The battery leaves a hospital robot through an opening in the lower rear wall, and we need its lid; 40 a year. Datum: the robot's middle and the floor. The plastic wall stands 474 mm behind the robot's axis at 35 mm height and leans inward by 1.5 degrees. At 163 mm it rounds, with an 8 mm radius, into a level ledge. The opening is 200 mm wide, starts 68 mm up and runs on through the ledge to 440 mm from the axis. M5 nuts sit in the wall 112 mm either side of the middle, at heights of 80 and 140 mm. Round sensor faces begin 129 mm from the middle. A scanner looks out above 182 mm, so stay under 175. The lid is wiped with disinfectant, knocked by trolleys and taken off for service.

The opening breaks through two faces, wall and ledge, so the lid has to turn the corner with them. One bend in 2 mm aluminium does that. Its inside radius is 8 mm, the same as the shell's edge, and the bend is 88.5 degrees, because the wall leans while the ledge is level.

The flange reaches in to about 440 mm from the axis and so closes the ledge's gap. It lies 0.5 mm above the ledge, and its top is well under the scanner's view.

The lid is 248 mm wide, 24 mm more than the opening on each side, which puts the screws midway between its edge and the opening's. That leaves 5 mm to the sensors. Below, it laps the wall by 12 mm. Four 6.5 mm holes give the M5 screws room for the scatter of a formed plastic wall. Paint finishes it for wiping.

The lid's four corners are rounded to 5 mm, because square ones in 2 mm sheet can cut the hand that wipes it or takes it off. For the same reason all its edges are broken by 0.3 mm before painting. The screws and the laps leave room for that: the radii stay 19 mm to the side of the opening.

The model, in FreeCAD:

```python
"""Lower hatch. Its flange closes the ledge.

The origin is on the wall's outer face, in the robot's middle and 109.5 above the floor; x points down the wall and z outward.
"""

import math
import FreeCAD as App
import Part
from FreeCAD import Vector

HALF_LENGTH = 474
LEDGE_Z = 163
EDGE_R = 8
DRAFT = 1.5
LEDGE_OPENING = (520, 880, 40)  # width, length, corner radius
SHELL_HOLE = 6.5  # M5, with room for the shells' scatter and warmth
# The hatch, a lid on the rear wall
HATCH_WIDTH = 248
HATCH_Z = (56, LEDGE_Z)
SCREW_X = 112
SCREW_Z = (80, 140)
LEAN = math.tan(math.radians(DRAFT))
SHEET_T = 2
LID_R = 5  # square corners would cut the hand that wipes the lid
SIDES = (1, -1)


def on_hatch(x, z):
    """A point of the rear wall, as seen from a hatch's origin."""
    return Vector((sum(HATCH_Z) / 2 - z) / math.cos(math.radians(DRAFT)), -x, 0)


mid = SHEET_T / 2
reach = HALF_LENGTH - LEDGE_OPENING[1] / 2 - 2

# The middle line of the sheet
foot = on_hatch(0, HATCH_Z[0]) + Vector(0, 0, mid)
knee = on_hatch(0, HATCH_Z[1] + mid + 0.5) + Vector(0, 0, mid)
tip = knee + Vector(-reach * LEAN, 0, -reach)

# Half the thickness, towards the inside of the bend
lid_half = Vector(0, 0, -mid)
flange_half = Vector(math.cos(math.radians(DRAFT)), 0, -math.sin(math.radians(DRAFT))) * mid
mitre = (lid_half + flange_half) * (1 / (1 + math.sin(math.radians(DRAFT))))

corners = [
    foot + lid_half,
    knee + mitre,
    tip + flange_half,
    tip - flange_half,
    knee - mitre,
    foot - lid_half,
]
section = Part.Face(Part.makePolygon(corners + corners[:1]))
section.translate(Vector(0, -HATCH_WIDTH / 2, 0))
cover = section.extrude(Vector(0, HATCH_WIDTH, 0))

# The bend, inside and outside
for corner, radius in ((knee + mitre, EDGE_R), (knee - mitre, EDGE_R + SHEET_T)):
    bend = [e for e in cover.Edges if (e.CenterOfMass - corner).Length < 0.01]
    cover = cover.makeFillet(radius, bend)

holes = [
    Part.makeCylinder(SHELL_HOLE / 2, SHEET_T, on_hatch(s * SCREW_X, z))
    for s in SIDES
    for z in SCREW_Z
]
cover = cover.cut(holes)

# The four corners; all edges are also broken by 0.3 before painting, which isn't drawn
cover = cover.makeFillet(
    LID_R,
    [e for e in cover.Edges if e.Length < SHEET_T + 0.1 and abs(e.CenterOfMass.y) > HATCH_WIDTH / 2 - 0.1],
)

result = cover
Part.show(result)
```
